We need the belly half of a survey drone's centre body, 100 a year. Datum: x from the middle, y aft, z up from the seam, where the top half is bonded on. The outside runs from y 15 to 612 in the middle and from 213 to 578 at the wing joints, x ±222, where 0.3 mm stays free. It is about 39 and 18.5 mm deep there.

Through it pass:
- the camera's view, 44 mm across, y 130
- a key for two M4 screws, x ±64, y 352
- two catapult lugs, 9.8 by 41 mm, x ±58.5, y 245.5
- two 4.8 mm pegs, x ±20, y 491
- two flush hatches with 8 mm corners, 84 by 102 mm at y 423 and 80 by 42 at y 571
- a pitot socket, in a 9 mm slot along the leading edge at x 87

On firm ground the battery presses 1620 N through four cross ribs, 5 by 100 mm each. Expect gravel and sun.

A large, shallow, doubly curved skin that meets gravel wants a tough sheet. At 100 a year one forming mould is cheap, so I form it from 0.8 mm polycarbonate and rout the openings afterwards. The belly only falls away from the seam and never turns back under itself, so it draws off the mould. Bare polycarbonate yellows and turns brittle in the sun, and would lose the toughness I chose it for, so the outside gets an opaque paint, one made for polycarbonate, as strong solvents crack it. The 60 by 20 mm at y 487 where the part with the two pegs is bonded on are masked, as a bond on paint holds no better than the paint. Where gravel has scraped the paint off, it must be touched up.

The ribs bear on 4 × 5 × 100 = 2000 mm², so 1620 N presses on the skin with 0.8 MPa on average. Under a rib it is squeezed against the ground and spans nothing, but flat ground and stones press harder in places.

The hatch openings are 0.5 mm larger all round, which leaves an even gap. The lug slots have only 0.15 mm, as they are filled with adhesive. The peg holes are 5 mm, to place the part that carries them, and the key holes 6 mm. The shell stops 0.3 mm short of each wing joint.

The part in build123d (millimetres):

```python
"""Lower shell."""

import functools
import math
from bisect import bisect
from build123d import *

UP, DOWN = 1, -1
LEFT, RIGHT = 1, -1
STATIONS = (0.02, 0.08, 0.18, 0.32, 0.5, 0.7, 0.87)
BODY_LINES = [
    (0, 15, 612, (18, 41.5, 63, 71.5, 61, 39, 17.5), (13, 25, 34, 39, 37, 29, 17.5)),
    (30, 25, 612, (16, 36.5, 57, 65.5, 57, 37.5, 17), (12, 23.5, 32.5, 37.5, 36, 29, 17.5)),
    (60, 51, 609, (12, 27, 42, 51, 49.5, 33.5, 15), (9.5, 19, 28, 33, 33, 29, 17.5)),
    (100, 101, 600, (9, 19.5, 30, 37.5, 38, 27, 12), (7.5, 14.5, 21, 26.5, 31, 29, 18.5)),
    (150, 158, 591, (8, 16.5, 24, 28, 27, 19, 9), (6.5, 12.5, 18, 22, 27.5, 26.5, 17)),
    (222, 213, 578, (7.5, 15, 20.5, 22, 19.5, 13.5, 7), (6.5, 12, 16.5, 18.5, 17, 12, 6)),
]  # the belly stays full under the parachute bay
ROOT_X, POD_END = BODY_LINES[-1][0], BODY_LINES[0][2]
POD_RISE = [(370, 0), (420, 2.5), (480, 16), (540, 35.5), (580, 49), (POD_END, 58.5)]  # y, height of the motor pod over the spine
POD_WIDTH, POD_FULLNESS = 32, 2.8
WING_LINES = [(ROOT_X, 213, 0, 578, 0, 1), (492, 350, 1, 591, 2, 0.66), (1078, 648, 6, 794, 15, 0.4)]
KINK_X = WING_LINES[1][0]
SKIN = 0.8  # polycarbonate, without the opaque paint on its outside
SEAM = 0.08  # half of the bond line between two skins
GLUE = 0.15  # bond line between a skin and what lies in it
JOINT_GAP = 0.3  # to each side of a wing or winglet joint
HATCH_GAP = 0.5
SLIP = 0.2  # play of a bonded tube or tab in a cut hole
SPAR_Y = 352
LOCK_X = 64
LAUNCH_HOOK = (54, 63, 228, 262)
REST_PEG = 4.8
REST_PEGS = [(-20, 491), (20, 491)]
TRAY = (-42, 42, 372, 474)
TRAY_CORNER = 8
TAIL = (-40, 40, 550, 592)
PITOT_X = 87
PITOT_SOCKET = (10, 72, 100)
CAMERA_Y = 130
WINDOW_HOLE = 44


def curve(knots, values, start=None, end=None):
    """The cubic spline through values, as a function; start and end are its slopes there, or None for a free end."""
    n, h = len(knots) - 1, [b - a for a, b in zip(knots, knots[1:])]
    rate = [(b - a) / d for a, b, d in zip(values, values[1:], h)]
    rows = [[0, 2, 1, 3 * rate[0]] if start is None else [0, 1, 0, start]]
    rows += [[h[i], 2 * (h[i - 1] + h[i]), h[i - 1], 3 * (h[i] * rate[i - 1] + h[i - 1] * rate[i])] for i in range(1, n)]
    rows += [[1, 2, 0, 3 * rate[-1]] if end is None else [0, 1, 0, end]]
    for above, row in zip(rows, rows[1:]):
        f = row[0] / above[1]
        row[1], row[3] = row[1] - f * above[2], row[3] - f * above[3]
    slope = [0] * (n + 2)
    for i in range(n, -1, -1):
        slope[i] = (rows[i][3] - rows[i][2] * slope[i + 1]) / rows[i][1]

    def value(at):
        i = min(max(bisect(knots, at) - 1, 0), n - 1)
        t = (at - knots[i]) / h[i]
        return values[i] + h[i] * t * (slope[i] + t * (3 * rate[i] - 2 * slope[i] - slope[i + 1] + t * (slope[i] + slope[i + 1] - 2 * rate[i])))

    return value


def steps(a, b, count):
    return [a + (b - a) * k / count for k in range(count + 1)]


def across(column, end=None):
    return curve([row[0] for row in BODY_LINES], [column(row) for row in BODY_LINES], 0, end)


SWEEP = (WING_LINES[1][1] - WING_LINES[0][1]) / (KINK_X - ROOT_X)
BODY_FRONT, BODY_REAR = across(lambda row: row[1], SWEEP), across(lambda row: row[2])
BODY_HEIGHTS = {side: [across(lambda row: row[3 if side == UP else 4][k]) for k in range(len(STATIONS))] for side in (UP, DOWN)}
POD = curve(*zip(*POD_RISE), 0)


@functools.cache
def aerofoil(x, side):
    """Leading edge, trailing edge (y, z each) and half thickness over the root of the chord fraction, at x."""
    if x <= ROOT_X:
        edges, heights = (BODY_FRONT(x), 0, BODY_REAR(x), 0), [h(x) for h in BODY_HEIGHTS[side]]
    else:
        a, b = WING_LINES[:2] if x <= KINK_X else WING_LINES[1:]
        *edges, size = (u + (v - u) * (x - a[0]) / (b[0] - a[0]) for u, v in zip(a[1:], b[1:]))
        heights = [size * h for h in BODY_LINES[-1][3 if side == UP else 4]]
    return *edges, curve([0, *map(math.sqrt, STATIONS), 1], [SEAM, *heights, SEAM + SKIN])


def surface(x, t, side):
    """The outside at x, where t runs from 0 at the leading edge to 1 at the trailing edge."""
    y0, z0, y1, z1, half = aerofoil(abs(x), side)
    y = y0 + (y1 - y0) * t * t
    pod = POD(y) * math.exp(-abs(x / POD_WIDTH) ** POD_FULLNESS) if side == UP and y > POD_RISE[0][0] else 0
    return Vector(x, y, z0 + (z1 - z0) * t * t + side * half(t) + pod)


def inward(x, t, side, depth):
    """The point that lies depth under the outside."""
    span, chord = surface(x + 0.01, t, side) - surface(x - 0.01, t, side), surface(x, t + 1e-4, side) - surface(x, t - 1e-4, side)
    return surface(x, t, side) - span.cross(chord).normalized() * side * depth


def spline(points):
    return Edge.make_spline(points, parameters=list(range(len(points))))


def ring(*runs):
    """A closed wire: a spline through each run of points, and lines from one run to the next."""
    edges = []
    for run, after in zip(runs, (*runs[1:], runs[0])):
        edges += [spline(run)] if len(run) > 1 else []
        edges += [Edge.make_line(run[-1], after[0])] if (run[-1] - after[0]).length > 1e-6 else []
    return Wire(edges)


CHORD_STEPS = [math.sin(a) / math.sin(1.2) for a in steps(0, 1.2, 36)]
BODY_STEPS = steps(0, ROOT_X - JOINT_GAP, 32)


def lining(x, side, flat):
    """The inside of a skin at x, from leading to trailing edge; a flat one lies wholly in that plane."""
    points = [inward(x, t, side, SKIN) for t in CHORD_STEPS]
    if flat:
        points = [Vector(x, *tuple(inward(2 * x - p.X, t, side, SKIN))[1:]) for p, t in zip(points, CHORD_STEPS)]
    points[0].Z, points[-1].Y = surface(x, 0, side).Z, surface(x, 1, side).Y
    return points


def skin_section(x, side, flat):
    return ring([surface(x, t, side) for t in CHORD_STEPS], lining(x, side, flat)[::-1])


def body_skin(side):
    return Solid.make_loft([skin_section(x, side, abs(x) == BODY_STEPS[-1]) for x in [-x for x in BODY_STEPS[:0:-1]] + BODY_STEPS])


def grown(area, by):
    return area[0] - by, area[1] + by, area[2] - by, area[3] + by


def plan(area, corner):
    """A rounded rectangle in plan."""
    with BuildSketch(mode=Mode.PRIVATE) as outline:
        with Locations(((area[0] + area[1]) / 2, (area[2] + area[3]) / 2)):
            RectangleRounded(area[1] - area[0], area[3] - area[2], corner)
    return outline.sketch


def disc(x, y, d):
    return Pos(x, y) * Face(Wire.make_circle(d / 2))


def prism(outline, z0=-100, z1=150):
    return Solid.extrude(outline.faces()[0].moved(Pos(0, 0, z0)), (0, 0, z1 - z0))


def tray_plan(area, by=0.0):
    return plan(grown(area, by), TRAY_CORNER + by)


def pitot_notch(by=0.0):
    ends = [Vector(x, BODY_FRONT(x)) for x in (PITOT_X - PITOT_SOCKET[0] / 2, PITOT_X + PITOT_SOCKET[0] / 2)]
    with BuildSketch(mode=Mode.PRIVATE) as outline:
        SlotCenterPoint((ends[0] + ends[1]) / 2, ends[1], 9 + 2 * by)
    return outline.sketch


def right_of(area):
    return -area[1], -area[0], *area[2:]


LAUNCH_SPIGOT = (LAUNCH_HOOK[0] - 0.4, LAUNCH_HOOK[1] + 0.4, LAUNCH_HOOK[2] - 3, LAUNCH_HOOK[3] + 4)


def lower_openings():
    return {
        "camera window": disc(0, CAMERA_Y, WINDOW_HOLE),
        **{f"{name} lock screw hole": disc(hand * LOCK_X, SPAR_Y, 6) for name, hand in (("left", LEFT), ("right", RIGHT))},
        **{f"{name} launch slot": plan(grown(area, GLUE), 2 + GLUE) for name, area in (("left", LAUNCH_SPIGOT), ("right", right_of(LAUNCH_SPIGOT)))},
        "avionics tray": tray_plan(TRAY, HATCH_GAP),
        "tail hatch": tray_plan(TAIL, HATCH_GAP),
        **{f"launch rest hole {k + 1}": disc(*at, REST_PEG + SLIP) for k, at in enumerate(REST_PEGS)},
        "pitot notch": pitot_notch(),
    }


side = DOWN
openings = lower_openings()

with BuildPart() as part:
    add(body_skin(side))
    add([prism(outline) for outline in openings.values()], mode=Mode.SUBTRACT)

result = part.part
```
